When a fan tray slides home, two pins must line it up before its connector meets the chassis half. Design the pin; 6,000 a year.

It stands on the rear face of a 1.2 mm steel wall, in a 4.2 mm hole, held from inside by a 0.8 mm washer and a 5 mm high M4 lock nut. The chassis bush takes a 6 mm pin with running clearance. Its mouth is level with the chassis connector's face, 15 mm from the wall when the tray is home, and it is 25 mm deep. The tray's connector shroud stands 26 mm off the wall, and the pin must be fully guided at least 2 mm before the shroud arrives.

The tray can be 1 mm out in any direction. Allow 45 N sideways anywhere along the pin. The connector's side can come within 5.6 mm of the pin's axis.

Full guidance must start at least 2 mm ahead of a shroud at 26 mm. I carry the 6 mm diameter out to 30 mm, a lead of 4. The last 5 mm taper to 2.5 mm, which picks up an error of 1.75 mm. At 35 mm overall the pin enters the bush by 20 of its 25 mm.

The foot is a hexagon 8 mm across flats and 3 mm thick, for a spanner and as a seat on the thin wall. Its corners reach 4.6 mm from the axis, so it turns clear of the connector.

At worst 45 N acts at the tip: 45 × 32 = 1,440 N·mm above the hexagon, or 68 MPa in the 6 mm shank. At the wall the clamped hexagon must take the load, for the stud alone would yield: its thread begins behind the wall and is 3.14 mm at the root, so it would see 45 × 36.2 / 3.04 = 536 MPa, against a yield of about 400 for drawn bar. The hexagon's seat, 8 mm across round a 4.2 mm hole, stays closed under 45 × 35 = 1,575 N·mm if the clamp exceeds 1,575 × 36.4 / 46.4 = 1,235 N. Tighten the nut to 1.5 N·m beyond its own drag, which gives about 1,500 / (0.2 × 4) = 1,875 N. The stud is 9 mm long: wall, washer and nut take 7, and 2 show beyond.

I turn it from free-cutting steel hexagon bar, which leaves the spanner flats as supplied, and zinc plate it.

CAD program (CadQuery, mm):

```python
"""Guide pin. The hexagon's underside lies on z = 0; the M4 stud below it is plain where the wall's hole centres it."""

import math

import cadquery as cq

M4 = 4
PIN_D = 6
PIN_L = 35
PIN_TIP_D = 2.5
PIN_TAPER = 5
PIN_AF = 8
PIN_HEX_L = 3
PIN_STUD_L = 9
PIN_CHAMFER = 0.5

pin = (
    cq.Workplane("XZ")
    .polyline([
        (0, -PIN_STUD_L), (M4 / 2 - PIN_CHAMFER, -PIN_STUD_L), (M4 / 2, PIN_CHAMFER - PIN_STUD_L),
        (M4 / 2, 0), (PIN_D / 2, 0), (PIN_D / 2, PIN_L - PIN_TAPER), (PIN_TIP_D / 2, PIN_L), (0, PIN_L),
    ])
    .close()
    .revolve(360, (0, 0, 0), (0, 1, 0))
)
hexagon = cq.Workplane("XY").polygon(6, PIN_AF / math.cos(math.pi / 6)).extrude(PIN_HEX_L)

result = pin.union(hexagon)
```
